This part closes the cabin of a 65 g toy quadcopter from below, carries its circuit board and gives it its two front feet. Measured from the floor midway between the side rotors (x forward, z up), the body has screw bosses ending at z = 21 at (8, ±19.3) and (26.5, ±27.6), and ribs at x = 33 that can back a foot from y = ±22.5 outward; the board, 31 x 23 mm, lies with its underside at z = 27 and has 1.8 mm holes at x = 0.5 and 26.5, y = ±9, a slide switch with 2 mm travel below it at x = 8.5, and a tail lamp at x = -0.2, while a battery door hooks in at x = -4 with a tongue 3.6 mm wide whose underside is at z = 38.1. Keep clear of the side ducts, 30 mm in radius about (0, ±50.6), and of a 55 mm rotor at (57.6, 0, 10.4); expect falls from 2 m, and 100,000 pieces a year.

One ABS moulding can be floor, board carrier and undercarriage, so I part it in the middle of its 0.9 mm floor and let the lower half of the tool form the legs.

The legs stand at (33, ±24), under the body's ribs, so a landing goes straight up into the flanks. Each tapers from 17.3 x 2.1 mm at the root to 4.4 x 1.4 mm at the ground, and is turned 33 degrees. At blade height it clears the rotor by about 5.5 mm.

The board rests on four 3 mm posts. Two diagonal ones end in 1.6 mm pins that locate it, and the other two take screws.

The back wall has a notch open at the top, 3.9 mm wide, with its floor at z = 37.85. The door's tongue hooks over that edge with 0.25 mm to spare. A 5.8 x 3.2 mm slot lets the switch be worked from below, and a window in the sloping rear floor passes the tail lamp's light. Ten slots, 2 x 10 mm, give the electronics air.

The model, in CadQuery:

```python
"""Lower frame."""

import math
import cadquery as cq

WALL = 0.9  # the least that ABS fills
DRAFT, WALL_DRAFT = 1, 0.6  # the smaller on tall free walls and in screw holes
FAR = 150
SIDE_Z = 21
SCREW_L = 5
PILOT_D = 1.05
CLEAR_D = 1.8
BOSS_D = 3
PEG_D = 1.6
LONG_PLAY = 0.6
SOLE_Z, CREASE_Z, ROOF_Z, FAN_X = 8, 40, 60.5, 62
HULL = [(-66, 28, 1, 9.5), (-60.5, 21.5, 1, 10), (-56, 15, 1, 8), (-52.5, 10.8, 1, 5.3), (-48, 8.8, 1, 3.7), (-41, 8.7, 1, 3.1), (-30, 9.7, 1, 2.8),
        (-16, 11.4, 1, 2.8), (-4, 13.3, 1.5, 3.3), (5, 15.2, 1.8, 4.3), (14, 18, 2.3, 5.3), (23, 21.2, 3.2, 6.3), (32, 24.2, 4.2, 7.3), (41, 26.2, 4.4, 7.5),
        (50, 27.7, 3.6, 7), (60, 29, 2.6, 7), (69, 29.8, 2, 7), (77, 28.4, 1.7, 7), (84, 24.8, 1.5, 7), (90.5, 20, 1.4, 7), (94, 13, 1.3, 7), (95.2, 0, 1.2, 7)]
DECK_Y = 36
TRAY_SCREWS = [(8, 19.3), (26.5, 27.6)]
SPIDER_FOOT = 34.6
KEEL_TOP = 38.3
TONGUE_W = 3.6
TRAY = [(2.5, 17), (5.5, 20.8), (10, 21.3), (25, 29.8), (28.5, 29.4), (37.9, 28.4), (37.9, 25), (30.8, 20.4)]
BACK_X, BACK_FOOT, BACK_TOP, FRONT_X, FIT = -4.4, 25.3, 44, 29.6, 0.15
KNEE_X = 1.2
VENTS_AT, VENT, VENT_PITCH, VENT_COUNT = (14.5, 9.5), (10, 2), 3.4, 5
LEG_AT, LEG_ANGLE, LEG_ROOT, LEG_TIP, LEG_ROOT_T, LEG_TIP_T = (33, 24), 33, (-12, 5.3), (-2.2, 2.2), 2.1, 1.4
LAMP_WINDOW_X, LAMP_WINDOW = -1.3, (3, 5)
BOARD_X = 13.5
BOARD_Z = 27
BOARD_T = 0.8
BOARD_SCREWS, BOARD_PINS = [(13, 9), (-13, -9)], [(13, -9), (-13, 9)]
SWITCH_AT = (-5, 0)
SWITCH_TRAVEL = 2
KNOB = (3, 2.6, 2)
KNOB_PLAY = 0.4


def lean(height, angle=DRAFT):
    return abs(height) * math.tan(math.radians(angle))


def both(*points):
    """The points and their twins across the centre plane."""
    return [(x, side * y) for x, y in points for side in (1, -1)]


def pin(at, d, z0, z1, draft=DRAFT):
    """A round boss or hole, d across at z0, that widens toward z1."""
    height, base, way = abs(z1 - z0), cq.Vector(*at, z0), cq.Vector(0, 0, z1 - z0)
    if draft:
        shape = cq.Solid.makeCone(d / 2, d / 2 + lean(height, draft), height, base, way)
    else:
        shape = cq.Solid.makeCylinder(d / 2, height, base, way)
    return cq.Workplane(obj=shape)


def brick(x0, x1, y0, y1, z0, z1, draft=0):
    """A block with these sizes at z0, that widens toward z1."""
    more = 2 * lean(z1 - z0, draft)
    return (
        cq.Workplane("XY", origin=((x0 + x1) / 2, (y0 + y1) / 2, z0))
        .rect(x1 - x0, y1 - y0)
        .workplane(offset=z1 - z0)
        .rect(x1 - x0 + more, y1 - y0 + more)
        .loft(ruled=True)
    )


def pilot(at, floor, mouth):
    """The cored hole for a tapping screw."""
    return pin(at, PILOT_D, floor, mouth, WALL_DRAFT)


def shifted(points, by):
    """A line of points moved to its right."""
    ways = [(cq.Vector(*points[min(k + 1, len(points) - 1)]) - cq.Vector(*points[max(k - 1, 0)])).normalized() for k in range(len(points))]
    return [(x + by * way.y, y - by * way.x) for (x, y), way in zip(points, ways)]


def round_the_nose(half):
    return [*half, *[(x, -y) for x, y in half[-2::-1]]]


def outline(half, z, inset, pace):
    """A smooth plan outline through the left half's points, closed straight across its rear."""
    points = [cq.Vector(x, y, z) for x, y in shifted(round_the_nose(half), inset)]
    guide = round_the_nose(pace)
    steps = [0.0]
    for a, b in zip(guide, guide[1:]):
        steps.append(steps[-1] + math.dist(a, b))
    curve = cq.Edge.makeSpline(points, parameters=steps)
    return cq.Wire.assembleEdges([curve, cq.Edge.makeLine(points[-1], points[0])])


def hull(inset=0):
    """The fuselage's flanks, with the crease between their two slopes."""
    crease = [row[:2] for row in HULL]
    ways = [cq.Vector(max(x - FAN_X, 0), y).normalized() for x, y in crease]
    sole = [(x + way.x * flare, y + way.y * flare) for (x, y, flare, _), way in zip(HULL, ways)]
    roof = [(x - way.x * tumble, y - way.y * tumble) for (x, y, _, tumble), way in zip(HULL, ways)]
    sections = [outline(half, z, inset, crease) for half, z in ((sole, SOLE_Z), (crease, CREASE_Z), (roof, ROOF_Z))]
    return cq.Workplane(obj=cq.Solid.makeLoft(sections, True))


def on_board(x, y):
    return BOARD_X + x, y


def under_tray(lift=0):
    """All below the lower frame's floor, which rises toward the back wall."""
    slope = (BACK_FOOT - SIDE_Z + WALL) / (KNEE_X - BACK_X)
    line = [(-20, BACK_FOOT + slope * (BACK_X + 20)), (KNEE_X, SIDE_Z - WALL), (60, SIDE_Z - WALL), (60, -10), (-20, -10)]
    return cq.Workplane("XZ").polyline([(x + lift / 2, z + lift) for x, z in line]).close().extrude(FAR, both=True)


def make_walls():
    back = BACK_X + lean(BACK_TOP - SIDE_Z, WALL_DRAFT)
    # the tail lamp shines aft and down through it
    window = (
        cq.Workplane("XY", origin=(LAMP_WINDOW_X, 0, SIDE_Z - 2))
        .rect(*LAMP_WINDOW)
        .extrude(BOARD_Z - SIDE_Z + 2)
        .edges("|Z")
        .fillet(1)
    )
    return (
        brick(BACK_X, TRAY[0][0] + 1, -DECK_Y, DECK_Y, SIDE_Z - 2, BACK_FOOT + 2)
        .intersect(under_tray(WALL))
        .union(brick(back, back + WALL, -DECK_Y, DECK_Y, BACK_TOP, SIDE_Z - 1, WALL_DRAFT))
        .union(brick(FRONT_X, FRONT_X + WALL, -DECK_Y, DECK_Y, SPIDER_FOOT, SIDE_Z - WALL / 2, WALL_DRAFT))
        .intersect(hull(WALL + FIT))
        .cut(under_tray())
        .cut(brick(-10, 0, -TONGUE_W / 2 - FIT, TONGUE_W / 2 + FIT, KEEL_TOP - 0.45, BACK_TOP + 1, DRAFT))
        .cut(window)
    )


def make_leg():
    return (
        cq.Workplane("XY")
        .center(sum(LEG_TIP) / 2, 0)
        .slot2D(LEG_TIP[1] - LEG_TIP[0], LEG_TIP_T)
        .workplane(offset=SIDE_Z - WALL / 2)
        .center((sum(LEG_ROOT) - sum(LEG_TIP)) / 2, 0)
        .slot2D(LEG_ROOT[1] - LEG_ROOT[0], LEG_ROOT_T)
        .loft()
        .rotate((0, 0, 0), (0, 0, 1), LEG_ANGLE)
        .translate((*LEG_AT, 0))
    )


def make_lower_frame():
    frame = (
        cq.Workplane("XY", origin=(0, 0, SIDE_Z - WALL))
        .polyline([*TRAY, *[(x, -y) for x, y in TRAY[::-1]]])
        .close()
        .extrude(WALL)
        .edges("|Z")
        .fillet(1.5)
    )
    for at in both(VENTS_AT):  # air for the motor switches and the barometer
        vents = cq.Workplane("XY", origin=(*at, SIDE_Z - 2 * WALL)).rarray(VENT_PITCH, 1, VENT_COUNT, 1).slot2D(*VENT, 90).extrude(3 * WALL)
        frame = frame.cut(vents)

    leg = make_leg()
    frame = frame.union(make_walls()).union(leg).union(leg.mirror("XZ"))

    for at in BOARD_SCREWS + BOARD_PINS:
        frame = frame.union(pin(on_board(*at), BOSS_D, BOARD_Z, SIDE_Z - 1).cut(under_tray(WALL / 2)))
    for at in BOARD_PINS:
        frame = frame.union(pin(on_board(*at), PEG_D, BOARD_Z - 1, BOARD_Z + BOARD_T + 0.5, 0))
    for at in BOARD_SCREWS:
        frame = frame.cut(pilot(on_board(*at), BOARD_Z + BOARD_T - SCREW_L - 0.5, BOARD_Z + 1))
    for at in both(*TRAY_SCREWS):
        frame = frame.cut(pin(at, CLEAR_D, SIDE_Z - 2, SIDE_Z + 1, 0))

    knob_slot = cq.Workplane("XY", origin=(*on_board(*SWITCH_AT), SIDE_Z)).box(KNOB[0] + SWITCH_TRAVEL + 2 * KNOB_PLAY, KNOB[1] + LONG_PLAY, 4)
    return frame.cut(knob_slot)


result = make_lower_frame()
```
